This gear drives the hollow input of a robot's waist reducer, with the cable tube running through its middle. Heights count upward from the input's flange face.

- Input flange: 100 mm across, with a 70 mm pilot standing 3 mm proud and six M6 threads on an 84 mm circle.
- Cable tube: 50 mm outside, standing still while the gear turns.
- Steadying bearing: 60 × 78 × 10 mm, its inner ring seated from 26 to 36 mm.
- Driving pinion: module 1.5, 27 teeth, 20° pressure angle, 97.5 mm from the axis, its teeth reaching from −1.5 to 17.5 mm.
- Pinion torque 6.4 N m continuous, 12 N m peak, at up to 3,000 rpm, reversing constantly in grease.

We need 300 a year.

A centre distance of 97.5 mm at module 1.5 makes 130 teeth in all, so this gear has 103. The peak tooth force is 12 / 0.02025 = 590 N, which is light for a 15 mm face. Wear over constant reversals decides the material: 16MnCr5, turned, hobbed, and case-hardened to 60 HRC.

The face runs from 0 to 15 mm, wholly inside the pinion's teeth. A 70 mm recess centres the gear on the pilot. Hardening can move that size by a few hundredths, so the recess is finished to 70 H7 afterwards. It is 4 mm deep against the pilot's 3, so the flange faces meet first. Six 6.6 mm holes take the screws through the full thickness.

The 54 mm bore clears the standing tube by 2 mm all round. Above the teeth a 66 mm hub rises to a shoulder at 26 mm, where the bearing rests. Its seat is ground after hardening to 60.02 mm for a light press. A cone at the hub's foot avoids a sharp corner in the quench. The seat's own foot, at 26 mm, has a relief 2 mm wide and 0.3 mm deep. A sharp corner there would be a notch in the quench, and the radius that a grinding wheel leaves in it could hold the bearing off its shoulder, as the ring's corner clears only 0.3 mm. The relief's corners are rounded to 0.4 mm, which reaches just 0.1 mm up the shoulder, and 2.7 mm of wall is left over the bore.

The model, in CadQuery:

```python
"""Centre gear."""

import math
import cadquery as cq

TIGHT = 0.02  # on a ground seat that a bearing's inner ring is pressed onto
LEAD_IN = 0.5
CLEAR = {3: 3.4, 4: 4.5, 5: 5.5, 6: 6.6, 8: 9, 10: 11, 12: 13.5, 14: 15.5}


def polar(r, angle):
    return r * math.cos(math.radians(angle)), r * math.sin(math.radians(angle))


def ring(d, count, start=0):
    """Points evenly spaced on a circle of diameter d."""
    return [polar(d / 2, start + 360 * k / count) for k in range(count)]


MODULE = 1.5
WHEEL_TEETH = 103
BACKLASH = 0.15
WHEEL_Z = 196
WHEEL_W = 15
WHEEL_BORE = 54
WHEEL_SCREWS = ring(84, 6)
WHEEL_PILOT = (70, 3)
WHEEL_BEARING = (60, 78, 10)
WHEEL_BEARING_Z = 222
SEAT_RELIEF = (2, 0.3, 0.4)  # at the foot of the ground bearing seat: width, depth, radius in its corners


def gear(teeth, width):
    """Involute teeth, 20 degrees, one of them on +x."""
    pitch, angle = MODULE * teeth / 2, math.radians(20)
    base, tip, root = pitch * math.cos(angle), pitch + MODULE, pitch - 1.25 * MODULE

    def involute(a):
        return math.tan(a) - a

    def half(r):
        return math.degrees((math.pi * MODULE - BACKLASH) / 4 / pitch + involute(angle) - involute(math.acos(min(base / r, 1))))

    foot = max(base, root + 0.3 * MODULE)
    heel, gap = half(foot) + math.degrees(0.15 * MODULE / root), 360 / teeth
    outline = cq.Workplane("XY").moveTo(*polar(root, heel - gap))
    for k in range(teeth):
        a = k * gap
        outline = (
            outline.lineTo(*polar(root, a - heel))
            .lineTo(*polar(foot, a - half(foot)))
            .threePointArc(polar(pitch, a - half(pitch)), polar(tip, a - half(tip)))
            .threePointArc(polar(tip, a), polar(tip, a + half(tip)))
            .threePointArc(polar(pitch, a + half(pitch)), polar(foot, a + half(foot)))
            .lineTo(*polar(root, a + heel))
        )
    return outline.close().extrude(width)


WHEEL_SHOULDER, WHEEL_SEAT = WHEEL_BEARING_Z - WHEEL_Z, WHEEL_BEARING[0] + TIGHT
WHEEL_D = MODULE * (WHEEL_TEETH + 2)
WHEEL_HUB_D = WHEEL_BEARING[0] + 6
WHEEL_TOP = WHEEL_SHOULDER + WHEEL_BEARING[2]
RELIEF_R = WHEEL_SEAT / 2 - SEAT_RELIEF[1]

WHEEL_OUTSIDE = [
    (WHEEL_D / 2 - LEAD_IN, 0),
    (WHEEL_D / 2, LEAD_IN),
    (WHEEL_D / 2, WHEEL_W - LEAD_IN),
    (WHEEL_D / 2 - LEAD_IN, WHEEL_W),
    (WHEEL_HUB_D / 2 + 1, WHEEL_W),  # no sharp corner for the quench
    (WHEEL_HUB_D / 2, WHEEL_W + 1),
    (WHEEL_HUB_D / 2, WHEEL_SHOULDER - LEAD_IN),
    (WHEEL_HUB_D / 2 - LEAD_IN, WHEEL_SHOULDER),
    (RELIEF_R, WHEEL_SHOULDER),
    (RELIEF_R, WHEEL_SHOULDER + SEAT_RELIEF[0] / 2),
    (WHEEL_SEAT / 2, WHEEL_SHOULDER + SEAT_RELIEF[0]),  # the relief slopes out into the seat
    (WHEEL_SEAT / 2, WHEEL_TOP - LEAD_IN),
    (WHEEL_SEAT / 2 - LEAD_IN, WHEEL_TOP),
]
WHEEL_INSIDE = [
    (WHEEL_BORE / 2 + LEAD_IN, WHEEL_TOP),
    (WHEEL_BORE / 2, WHEEL_TOP - LEAD_IN),
    (WHEEL_BORE / 2, WHEEL_PILOT[1] + 1 + LEAD_IN),
    (WHEEL_BORE / 2 + LEAD_IN, WHEEL_PILOT[1] + 1),
    (WHEEL_PILOT[0] / 2 - 1, WHEEL_PILOT[1] + 1),
    (WHEEL_PILOT[0] / 2, WHEEL_PILOT[1]),
    (WHEEL_PILOT[0] / 2, LEAD_IN),
    (WHEEL_PILOT[0] / 2 + LEAD_IN, 0),
]

section = (
    cq.Sketch()
    .polygon([*WHEEL_OUTSIDE, *WHEEL_INSIDE, WHEEL_OUTSIDE[0]])
    .vertices(
        cq.selectors.BoxSelector(
            (RELIEF_R - 0.1, WHEEL_SHOULDER - 0.1, -1),
            (RELIEF_R + 0.1, WHEEL_SHOULDER + SEAT_RELIEF[0] / 2 + 0.1, 1),
        )
    )
    .fillet(SEAT_RELIEF[2])
    .reset()
)
blank = cq.Workplane("XZ").placeSketch(section).revolve(360, (0, 0, 0), (0, 1, 0))

tooth_gaps = cq.Workplane("XY").circle(WHEEL_D / 2 + 1).extrude(WHEEL_W).cut(gear(WHEEL_TEETH, WHEEL_W))
screw_holes = cq.Workplane("XY").pushPoints(WHEEL_SCREWS).circle(CLEAR[6] / 2).extrude(WHEEL_W)

result = blank.cut(tooth_gaps).cut(screw_holes)
```
